Warm water has to heat the paste between two segments of a soft conveyor, without touching it and without lengthening the row. This piece does that, and it also lines up the two flanges and presses on the rubber lips of both tubes.

Datum: the bore axis, 58 mm bore. The flanges meet face to face and leave a cavity 96 mm in diameter and 7.5 mm deep, 1.5 mm of it in the left flange. A slot 26 mm wide leads out to the rear, where the flanges end 59 mm from the axis. The flanges' corners between the round cavity and the slot are rounded to 4.5 mm. The lips reach a radius of 36 mm on both sides.

Two M5 push-in elbows, 10 mm wide with 3 mm of thread, must screw in from the left, outside the flange. A separate 1 mm sheet, cut to suit your piece, will be furnace-brazed on to close the water passage.

Water: 60 °C, 0.1 MPa. 20 a year.

I mill the disc from 6061, which conducts heat well and can be brazed and then heat-treated back to strength. It is 95.9 mm across and 7.4 mm thick, 0.1 mm less than the cavity, so the flanges still close on each other. The 25.9 mm tongue fits the slot and sets the flanges' angle.

The water channel is 4 mm wide and 2.7 mm deep. It runs in along the tongue, once round the bore at 42.5 mm radius, and out again. At least 3 mm of land on either side is left for the braze.

A 74 mm hub stands 1.2 mm above the channel face. It presses the rubber lip, and with a 3 mm peg it locates the sheet in the furnace. The 1 mm sheet then lies 0.2 mm below the hub and touches no flange. Both faces are skimmed after brazing.

The tongue runs to 78 mm, with the M5 ports at 70 mm, so the elbows clear the flange by 6 mm. The 3.5 mm under the channel holds their thread.

The model, in CadQuery:

```python
"""Heat disc. The bore axis is z; z = 0 is the left face, which takes the elbows, and x points to the rear."""

from math import sqrt
import cadquery as cq

BORE = 58
RECESS_D, PORT_RECESS, PLAIN_RECESS = 96, 1.5, 6  # pilot of the disc between two flanges
KEY_W, KEY_R, PILOT_PLAY = 26, 4.5, 0.1  # the pilot's tongue clocks both flanges
WATER_R, WATER_W, WATER_DEPTH, WATER_BEND_R = 42.5, 4, 2.7, 6
DISC_PLAY, HUB_D, HUB_H, PEG_AT, PEG_D = 0.1, 74, 1.2, (60, 0), 3
DISC_T = PORT_RECESS + PLAIN_RECESS - DISC_PLAY
COVER_Z = DISC_T - HUB_H
WATER_PORTS = [(70, y) for y in (-7, 7)]
TONGUE_END = 78


def keyed_pilot(reach, height, play=0.0):
    """The round pilot between two flanges, with its tongue toward the rear."""
    tongue = cq.Workplane("XY").center(reach / 2, 0).rect(reach, KEY_W - play).extrude(height)
    return (
        cq.Workplane("XY")
        .circle((RECESS_D - play) / 2)
        .extrude(height)
        .union(tongue)
        .edges("|Z").edges("<X").fillet(KEY_R + play / 2)
        .edges("|Z").edges(">X").fillet(KEY_R)
    )


def water_way():
    """The water channel: in along the tongue, once round the bore, and out again."""
    x, y = WATER_PORTS[1]
    bend = WATER_BEND_R
    half = WATER_W / 2
    knee = sqrt((WATER_R + bend) ** 2 - (y + bend) ** 2)
    ux, uy = knee / (WATER_R + bend), (y + bend) / (WATER_R + bend)
    outer, inner = WATER_R + half, WATER_R - half
    return (
        cq.Workplane("XY", origin=(0, 0, COVER_Z))
        .moveTo(x, y + half)
        .lineTo(knee, y + half)
        .tangentArcPoint((outer * ux, outer * uy), relative=False)
        .threePointArc((-outer, 0), (outer * ux, -outer * uy))
        .tangentArcPoint((knee, -y - half), relative=False)
        .lineTo(x, -y - half)
        .threePointArc((x + half, -y), (x, -y + half))
        .lineTo(knee, -y + half)
        .tangentArcPoint((inner * ux, -inner * uy), relative=False)
        .threePointArc((-inner, 0), (inner * ux, inner * uy))
        .tangentArcPoint((knee, y - half), relative=False)
        .lineTo(x, y - half)
        .threePointArc((x + half, y), (x, y + half))
        .close()
        .extrude(-WATER_DEPTH)
    )


# Lies hidden between two flanges and warms the charge through its bore; it is their pilot, and its back and hub press the inner tubes' lips
hub = cq.Workplane("XY").circle(HUB_D / 2).extrude(DISC_T)
peg = cq.Workplane("XY").center(*PEG_AT).circle(PEG_D / 2).extrude(DISC_T)
bore = cq.Workplane("XY").circle(BORE / 2).extrude(DISC_T)
ports = cq.Workplane("XY").pushPoints(WATER_PORTS).circle(5 / 2).extrude(DISC_T)

result = (
    keyed_pilot(TONGUE_END, COVER_Z, PILOT_PLAY)
    .union(hub)
    .union(peg)
    .cut(bore)
    .cut(water_way())
    .cut(ports)
)
```
